A pressure cooker's pot carries an aluminium heat-spreading disc under its floor. We need the piece that encloses the disc and stands on the hob.

Measure from the disc's underside at its edge. The disc is 211 mm across and 4 mm thick, and its faces are 0.5 mm hollow toward the middle. The pot sits on top of it; its outside radius is 111.2 mm and its bottom corner has a 10 mm radius, centred 14 mm up.

The piece must work on induction, gas and a 180 mm hotplate, stand without rocking, and keep dishwasher water away from the aluminium for years. It carries the full pot, about 100 N. Quantity: 100,000 a year.

Induction calls for a magnetic steel and the dishwasher for a stainless one, so the cap is 430. The disc spreads the heat and the load is small, so 0.6 mm sheet is enough. It is blanked, drawn shallow and trimmed.

The wall leans out by 15° and ends 12.4 mm above the disc's underside. There it lies against the pot's rounded corner, where the lip is brazed tight. The lean also lets the cap slip over the disc from below and leave its die easily.

The underside follows the disc's 0.5 mm hollow, so the cap stands on its outer ring and not on its middle. With a 3 mm corner, the standing face is 212 mm across and covers the 180 mm plate.

CAD program (FreeCAD, mm):

```python
"""Base cap. Its lip lies on the pot's corner; its underside, 212 across, suits a 180 mm hotplate or an induction zone. Heights count from the ring it stands on, 0.6 mm below the disc's underside at its edge."""

from math import radians, sin, tan

import FreeCAD as App
import Part
from FreeCAD import Vector

MOUTH_R = 110
POT_T = 1.2
POT_R = MOUTH_R + POT_T
CAP_R, CAP_T, CAP_H, CAP_SLOPE = POT_R - 2.9, 0.6, 13, 15
CAMBER = 0.5


def outline(points):
    """A face in the XZ plane through corners (x, z) or (x, z, radius)."""
    corners = [Vector(p[0], 0, p[1]) for p in points]
    stops = []
    for i, corner in enumerate(corners):
        if len(points[i]) == 2:
            stops.append([corner])
            continue
        r = points[i][2]
        a = (corners[i - 1] - corner).normalize()
        b = (corners[(i + 1) % len(corners)] - corner).normalize()
        half = a.getAngle(b) / 2
        reach = r / tan(half)
        middle = corner + (a + b).normalize() * (r / sin(half) - r)
        stops.append([corner + a * reach, middle, corner + b * reach])

    edges = []
    for stop, following in zip(stops, stops[1:] + stops[:1]):
        if len(stop) == 3:
            edges.append(Part.Arc(*stop).toShape())
        edges.append(Part.LineSegment(stop[-1], following[0]).toShape())
    return Part.Face(Part.Wire(edges))


def beside(line, t):
    """The line that runs t to the left of this one: the other face of a wall."""
    ways = [(Vector(*b[:2]) - Vector(*a[:2])).normalize() for a, b in zip(line, line[1:])]
    points = []
    for p, a, b in zip(line, ways[:1] + ways, ways + ways[-1:]):
        q = Vector(*p[:2]) + Vector(-a.y - b.y, a.x + b.x) * (t / (1 + a.dot(b)))
        points.append((q.x, q.y, *(r - t if a.cross(b).z > 0 else r + t for r in p[2:])))
    return points


def walled(line, t):
    return line + beside(line, t)[::-1]


def base_line(z, r, *corner):
    """The base is restruck hollow after brazing, so that heat and pressure never make it rock."""
    knee = CAP_R / 2
    return [(0, z + CAMBER), (knee, z + CAMBER, 5000), (r, z + CAMBER * (CAP_R - r) / knee, *corner)]


def cap_line(height):
    return base_line(0, CAP_R, 3) + [(CAP_R + height * tan(radians(CAP_SLOPE)), height)]


above = Part.makeCylinder(2 * CAP_R, CAP_H, Vector(0, 0, CAP_H))

profile = outline(walled(cap_line(CAP_H + 1), CAP_T))
result = profile.revolve(Vector(0, 0, 0), Vector(0, 0, 1), 360).cut(above)
Part.show(result)
```
